- Anchors one end of a telescopic stay that stops a door and holds it open. Four doors a robot, two ends each: 160 a year.
- The stay's eye is 16 mm across and turns on a shoulder screw: shoulder 6 × 10, thread M5, 9.5 mm long. The stay itself is 24 mm wide.
- The lug has to suit three kinds of seat, all painted steel. On some it lies flat, with the screw entering from the free side and no access behind. On a hood door it stands edge-on against the 5 mm steel frame that clamps the window, with the screw's axis parallel to the frame and 21 mm from its face; the stay hangs under the lug, and the frame starts only 4 mm above the face on which the screw's shoulder stands. On a cabinet door it sits on the 3 mm thick top edge, with the screw 21 mm from the door's inner face.
- Load: 0.6 kN along the stay, from a 50 N push at the open door's edge.
- Outdoors, opened daily.

Eight anchors a robot are worth making alike, so this is one plain block for all three seats: 50 × 33 mm, laser-cut from 10 mm S235 and welded on.

The thickness comes from the screw. Where the lug lies flat with no access behind, its back is closed, so the full 9.5 mm of thread must fit within the plate. The M5 hole is tapped right through.

The hole is off centre, 21 mm from one long edge and 12 from the other. With the longer side against a hood door, the 24 mm wide stay clears the door by 9 mm. There the 50 mm edge makes the weld long: 0.6 kN at 21 mm is 12.6 N m, a bending stress of about 6.5 MPa over the 44 × 6 mm that meets the frame between the rounded corners. The cabinet door's edge is the hardest seat. The stay pulls almost square to the open door, 15 mm above the edge: 0.6 kN makes 9 N m, about 136 MPa over 44 × 3 mm. S235 yields at 235 MPa, so this holds, but the lug must be welded along both faces of the door sheet. Corners are rounded to 3 mm.

CAD program (FreeCAD, mm):

```python
"""Stay lug."""

import FreeCAD as App
import Part
from FreeCAD import Vector

LUG_T = 10
STAY_LUG = (-25, 25, -21, 12)

outer = STAY_LUG
thick = LUG_T
radius = 3
hole = 5
spots = [(0, 0)]

x0, x1, y0, y1 = outer
frame = Part.makeBox(x1 - x0, y1 - y0, thick, Vector(x0, y0, 0))
frame = frame.makeFillet(radius, [e for e in frame.Edges if e.BoundBox.ZLength > thick / 2])

for u, v in spots:
    frame = frame.cut(Part.makeCylinder(hole / 2, thick + 2, Vector(u, v, -1)))

result = frame
Part.show(result)
```
